Air in a cooling duct must go through the coil and not slip under it, so 2,000 baffles a year are needed to stand in the aluminium condensate pan below. Measured from the pan's rear wall and the top of its sump floor, the fins lie 22 to 65 mm forward and 50.5 mm up, and a foam strip 12 mm thick goes between fins and baffle at about 30% squeeze; the coil's end plates, 353 mm apart and centred 10 mm left of the pan's centre, reach down to 30.5 mm. The sump is 30 mm wide, 60 mm right of the pan's centre, and its floor rises 12 mm over 269.5 mm to the left and over 149.5 mm to the right; both drains lie within 50 mm of the rear wall, and water from every side must reach them.

The baffle is a low wall under the front of the fins, with a leg running back at each end. The legs stand 1 mm inside the coil's end plates and overlap them in height, so little air gets round. A 16 mm lip along the top carries the foam strip; 8.5 mm below the fins, it squeezes 12 mm of foam by 29%.

Its lower edge follows the pan's sloping floor. Water still has to pass: a weep 30 mm wide and 4 mm high opens over the sump, and both legs stop 4 mm short of the rear wall.

It is laser-cut and bent from 1.52 mm 5052 aluminium, so that it can be welded to an aluminium pan and powder-coated with it.

The part in OpenSCAD (millimetres):

```openscad
// Pan baffle. It stands in the pan and keeps the air from passing under the evaporator. Water passes behind its legs and through a weep over the sump.
// x = 0 is the pan's centre, y = 0 lies 6.04 behind the inner face of the pan's rear wall, and z = 0 lies 389.52 under the top of its sump floor; forward is -y.

$fn = 96;

HEAVY = 1.52;
DUCT_DEPTH = 120;
BAY_D = DUCT_DEPTH - 2 * HEAVY;
PAN_HALF = 224.5;
PAN_R = 2;
PAN_PLAY = 3;
PAN_D = BAY_D - PAN_PLAY;
PAN_DEPTH = DUCT_DEPTH - HEAVY - PAN_D / 2;
SUMP_Z = 388;
SUMP_W = 30;
PAN_FALL = 12;  // the floor falls to the sump from both ends, by 2.5 degrees or more
PAN_SCREW_Z = 382;
BAFFLE_PLAY = 1;
BAFFLE_LIP = 16;
BAFFLE_GAP = 8.5;
WEEP = 4;
DRAIN_X = 60;
TUBE_PITCH = 25;
TUBE_ROW = 21.65;
TUBES = 12;
FIN_PITCH = 2;
FINS = 88;
FIN_H = TUBES * TUBE_PITCH;
PACK_L = FINS * FIN_PITCH;
COIL_HALF = PACK_L + 0.5;
EVAPORATOR_AT = [-10, -HEAVY, 590];
EVAPORATOR_FIRST = 37;
BAFFLE_DEPTH = EVAPORATOR_FIRST + 1.5 * TUBE_ROW;
BAFFLE_TOP = EVAPORATOR_AT.z - FIN_H / 2 - BAFFLE_GAP;
eps = 0.01;

// Unit vector to the left of the way from a to b.
function left(a, b) = [a.y - b.y, b.x - a.x] / norm(b - a);

// One face of a bent sheet, at a depth into the metal.
function face(points, depth, r) =
    let (last = len(points) - 1, steps = $fn / 4)
    [
        points[0] + left(points[0], points[1]) * depth,
        for (i = [1 : last - 1])
            let (
                a = left(points[i - 1], points[i]),
                b = left(points[i], points[i + 1]),
                centre = points[i] + (a + b) * r
            )
            for (k = [0 : steps])
                centre - (a * cos(90 * k / steps) + b * sin(90 * k / steps)) * (r - depth),
        points[last] + left(points[last - 1], points[last]) * depth
    ];

// Section of a bent sheet. The points run along its outer face, with the metal on their left
// and a square bend to the left at each corner.
module folded(points, t, radius) {
    outer = face(points, 0, radius + t);
    inner = face(points, t, radius + t);
    polygon(concat(outer, [for (i = [len(inner) - 1 : -1 : 0]) inner[i]]));
}

PAN_FLOOR = [
    [-PAN_HALF, SUMP_Z + PAN_FALL],
    [DRAIN_X - SUMP_W / 2, SUMP_Z],
    [DRAIN_X + SUMP_W / 2, SUMP_Z],
    [PAN_HALF, SUMP_Z + PAN_FALL]
];

half = COIL_HALF - BAFFLE_PLAY;
relief = PAN_R + 2 * HEAVY;
back = PAN_D / 2 - PAN_DEPTH - HEAVY - WEEP;
plan = [[-half, back], [-half, -BAFFLE_DEPTH], [half, -BAFFLE_DEPTH], [half, back]];
lip = [
    [BAFFLE_LIP - BAFFLE_DEPTH, BAFFLE_TOP],
    [-BAFFLE_DEPTH, BAFFLE_TOP],
    [-BAFFLE_DEPTH, BAFFLE_TOP - relief - eps]  // runs into the wall below
];

difference() {
    translate([EVAPORATOR_AT.x, 0, 0]) {
        translate([0, 0, SUMP_Z])
            linear_extrude(BAFFLE_TOP - relief - SUMP_Z)
                folded(plan, HEAVY, PAN_R);
        rotate([90, 0, 90])
            linear_extrude(2 * (half - relief), center = true)
                folded(lip, HEAVY, PAN_R);
    }

    // its lower edge follows the floor
    rotate([90, 0, 0])
        linear_extrude(DUCT_DEPTH)
            union() {
                polygon(concat(
                    [for (p = PAN_FLOOR) p + [0, HEAVY]],
                    [[PAN_HALF, PAN_SCREW_Z], [-PAN_HALF, PAN_SCREW_Z]]
                ));
                translate([DRAIN_X, SUMP_Z + HEAVY])
                    square([SUMP_W, 2 * WEEP], center = true);
            }
}
```
